The last piece of a turbo downpipe brings the gas to the car's own exhaust, where a clamped sleeve slides over it. The sleeve fits 76.2 mm pipe and needs 45 mm of straight, round end. Measured from the centre of the upstream joint, a pipe of 76.2 mm outside and 73.2 mm inside in stainless 304, the outlet is centred 146.6 mm along the axis and 107 mm to the side, turned 61°. Gas arrives at 900 °C and up to 1 bar gauge; outside there is road salt and grit. Production is 400 a year.

The sleeve's 45 mm and the outlet's position settle the radius. A bend of two diameters, 152.4 mm, would leave only 33 mm of straight at the outlet. At 114.3 mm, or 1.5 diameters, 55 mm remain there, and 20 mm at the upstream joint.

The pipe is 76.2 x 1.5 mm tube in 304, which matches the upstream pipe for a flush butt weld and stands the salt. It is drawn round the die over a mandrel, with spare length for the tools to grip, then trimmed square at both ends.

The outlet stays plain: the sleeve grips a smooth outside, so it needs no bead or flare. A 0.2 mm chamfer on the outer edge lets the sleeve start without catching.

The part in OpenSCAD (millimetres):

```openscad
// Tail pipe.

$fn = 96;

BURR = 0.2;
WALL = 1.5;
PIPE_D = 76.2;
PIPE_R = 114.3;
TAIL_PIPE = [["FEED", 20], ["BEND", 61, PIPE_R], ["FEED", 55]];
BEND_STEP = 1; // degrees per facet along a bend

d = PIPE_D;
steps = TAIL_PIPE;

// The centre line of a tube or strip that starts at the origin along z,
// as a list of stations [x, z, heading].
function route(steps, x = 0, z = 0, heading = 0, i = 0) =
    i == len(steps) ? [[x, z, heading]] :
    let (word = steps[i][0], size = steps[i][1])
    word == "FEED" ?
        concat(
            [[x, z, heading]],
            route(steps, x + size * sin(heading), z + size * cos(heading), heading, i + 1)
        ) :
        let (
            r = sign(size) * steps[i][2],
            cx = x + r * cos(heading),
            cz = z - r * sin(heading),
            n = ceil(abs(size) / BEND_STEP),
            end = heading + size
        )
        concat(
            [for (k = [0 : n - 1])
                let (a = heading + size * k / n)
                [cx - r * cos(a), cz + r * sin(a), a]],
            route(steps, cx - r * cos(end), cz + r * sin(end), end, i + 1)
        );

// A circle of points square to the route, moved along it by shift.
function ring(station, r, shift = 0) =
    let (x = station[0], z = station[1], heading = station[2])
    [for (j = [0 : $fn - 1])
        let (u = r * cos(360 * j / $fn), v = r * sin(360 * j / $fn))
        [x + u * cos(heading) + shift * sin(heading),
         v,
         z - u * sin(heading) + shift * cos(heading)]];

// Skin over a closed loop of rings.
module skin(rings) {
    m = len(rings);
    n = len(rings[0]);
    polyhedron(
        points = [for (loop = rings) each loop],
        faces = [
            for (i = [0 : m - 1], j = [0 : n - 1])
                let (
                    i2 = (i + 1) % m,
                    j2 = (j + 1) % n,
                    a = i * n + j,
                    b = i2 * n + j,
                    c = i2 * n + j2,
                    e = i * n + j2
                )
                each [[a, b, c], [a, c, e]]
        ],
        convexity = 6
    );
}

module pipe(steps, d) {
    path = route(steps);
    last = len(path) - 1;
    skin(concat(
        // outside, with the rim chamfered at both ends
        [ring(path[0], d / 2 - BURR), ring(path[0], d / 2, BURR)],
        [for (i = [1 : last - 1]) ring(path[i], d / 2)],
        [ring(path[last], d / 2, -BURR), ring(path[last], d / 2 - BURR)],
        // back through the bore
        [for (i = [last : -1 : 0]) ring(path[i], d / 2 - WALL)]
    ));
}

pipe(steps, d);
```
